The grapple arms of our harvester head each swing on one long pin. Please design it.

From the front plate's outer face: that plate fills 0 to 19, and the rear plate 585 to 604. Both have bores of 50. The arm's tube lies between them, with a bronze bush of 50 bore at each end; the bushes' middles are 23 inside the plates' inner faces. The pin must not turn or wander in the plates, and nothing may stand more than 20 proud of them. It has to come out endways when the bushes are worn.

A cylinder works close to the rear plate, and loads the bush there with up to 76 kN. The arm swings through nearly 120° several times a minute, greased, but with grit about. Two per head, so 120 a year.

A plain bar is enough here, because both ends can be closed by screwed caps. The pin is sawn from 42CrMo4 bar to 604.1, flush with both plates' outer faces, and has no head, so it can be driven out endways.

It is ground to 49.92, which gives 0.08 of play in the plates' bores. Induction hardening keeps grit from scoring it in the bushes; the hard case stops 12 short of each end.

Each end has two M10 threads, 13 from the axis, 21 deep. Two screws, unlike one in the middle, let a cap hold the pin against turning. They leave 7 of steel to the outside.

The worst bending is at the rear bush's middle, as the pin has play in both plates and they don't clamp it. Taken as held at the plates' middles, 585 apart, it is loaded 9.5 + 23 = 32.5 from the rear one, which bears 76 × 552.5 / 585 = 71.8 kN. That gives 71.8 kN × 32.5 mm = 2.33 kN m. The holes end before that section, so its modulus is the full 12,200 mm³, and that makes 2,330,000 / 12,200 = 191 MPa, well under what the quenched and tempered steel bears. The threads just reach the rear plate's inner face and leave it a modulus of 11,100 mm³ at worst, but the bending there is only 71.8 kN × 9.5 mm = 0.68 kN m, or 61 MPa. The shear there is 40 MPa.

The part in FreeCAD (millimetres):

```python
"""Knife pin."""

import FreeCAD as App
import Part
from FreeCAD import Vector

T19 = 19.05
MAIN_PIN = 50
PIN_PLAY = 0.08
CAP_SCREW = 13
FRONT_Y = -740
REAR_Y = -174


def drilled(body, specs):
    """Tapped holes (mouth, way, thread, depth, thread depth, pitch)."""
    for at, way, d, depth, thread_depth, pitch in specs:
        at, way = Vector(*at), Vector(*way)
        r = (d - pitch) / 2
        thread = Part.makeCylinder(d / 2, thread_depth, at, way)
        core = Part.makeCylinder(r, depth - thread_depth, at + way * thread_depth, way)
        tip = Part.makeCone(r, 0, 0.6 * r, at + way * depth, way)
        body = body.cut(thread.multiFuse([core, tip]))
    return body.removeSplitter()


def cap_holes(length):
    return [((0, s * CAP_SCREW, z), (0, 0, way), 10, 26, 21, 1.5) for s in (1, -1) for z, way in ((0, 1), (length, -1))]


KNIFE_PIN_LENGTH = REAR_Y - FRONT_Y + 2 * T19


def capped_pin(length):
    pin = Part.makeCylinder((MAIN_PIN - PIN_PLAY) / 2, length)
    rims = [e for e in pin.Edges if isinstance(e.Curve, Part.Circle)]
    pin = pin.makeChamfer(0.3, rims)
    return drilled(pin, cap_holes(length))


result = capped_pin(KNIFE_PIN_LENGTH)
Part.show(result)
```
